A robot base needs a support that holds a caster's swivel socket above its floor plate. Take the swivel axis and the plate's top face as datum. The socket has a 56 mm pilot and a shoulder that rests 160 mm up. The plate, 3 mm thick, has a slot of 40.3 × 3.3 mm centred 172.5 mm to each side, and is flat to 62 mm outboard of the axis. Two upright spines, 29.65 mm to each side, are welded under the support at 157 mm height and to the socket, and carry vertical load to the deck; inboard they rise past it from 59.3 mm off the axis. The caster sweeps a radius of 130 mm up to 124 mm height. Its wheel trails 55 mm and can push up with an estimated 2.25 kN. Indoor use; five a year.

The support has to straddle a turning caster and hold the socket upright. One strip of 3 mm stainless 304, laser-cut and bent into a U, does this together with the spines, without tooling or paint.

The legs stand 348 mm apart outside, so their inner faces are at 171 mm and clear the caster by 41 mm. The strip is 118 mm wide: it ends 3 mm before the plate's flat does, just clears the spines inboard, and leaves 31 mm beside the 56.3 mm socket hole.

The top can't carry the caster alone. Even 500 N over 345 mm would give 43 N m on a section of 93 mm³, or about 470 MPa. The spines take the vertical load, and the U only helps to steady the socket sideways. It can't keep the socket upright alone: when the wheel trails sideways, 2.25 kN at 55 mm tips the socket with 124 N m. Half of that on each side of the hole would be about 670 MPa, and 304 yields at about 210 MPa. The spines must take this too, as a pair 59.3 mm apart: about 3.2 kN up on one and 1.0 kN down on the other. Size them and their welds for that before the frame is made.

A 40 mm tab under each leg enters its slot and sets the position for welding. Tabs are 2.5 mm long, so they stay inside the 3 mm plate. The strip's long edges are broken by 0.3 mm.

The part in CadQuery (millimetres):

```python
"""Far bridge: the caster's support, with x from leg to leg.

The origin is on the swivel axis at the support's top, 160 above the plate's top face.
PLATE_TOP and BRIDGE_TOP are heights above the floor.
"""

import cadquery as cq

SIDES = (-1, 1)  # left, right
PLATE_T, PLATE_TOP = 3, 70
BRIDGE_W, BRIDGE_TOP, BRIDGE_BEND = 118, 230, 4
FAR_SPAN = 348
TAB_W, TAB_H, TAB_PLAY = 40, 2.5, 0.3
EDGE_BREAK = 0.3  # brushed onto the strip's long cut edges
SWIVEL_PILOT = 56


def channel(span, height, width, t, r):
    """A bent U, legs down, with its back's outside at z = 0."""
    outer = (
        cq.Workplane("XY", origin=(0, 0, -height))
        .box(span, width, height, centered=(True, True, False))
        .edges("|Y and >Z")
        .fillet(r + t)
    )
    inner = (
        cq.Workplane("XY", origin=(0, 0, -height))
        .box(span - 2 * t, width, height - t, centered=(True, True, False))
        .edges("|Y and >Z")
        .fillet(r)
    )
    return outer.cut(inner)


span = FAR_SPAN
height = BRIDGE_TOP - PLATE_TOP

bridge = (
    channel(span, height, BRIDGE_W, PLATE_T, BRIDGE_BEND)
    .faces("|Y")
    .edges()
    .chamfer(EDGE_BREAK)
)
tabs = (
    cq.Workplane("XY", origin=(0, 0, -height - TAB_H))
    .pushPoints([(s * (span - PLATE_T) / 2, 0) for s in SIDES])
    .box(PLATE_T, TAB_W, TAB_H, centered=(True, True, False))
)
swivel_hole = cq.Workplane("XY").circle((SWIVEL_PILOT + TAB_PLAY) / 2).extrude(-PLATE_T)

result = bridge.union(tabs).cut(swivel_hole)
```
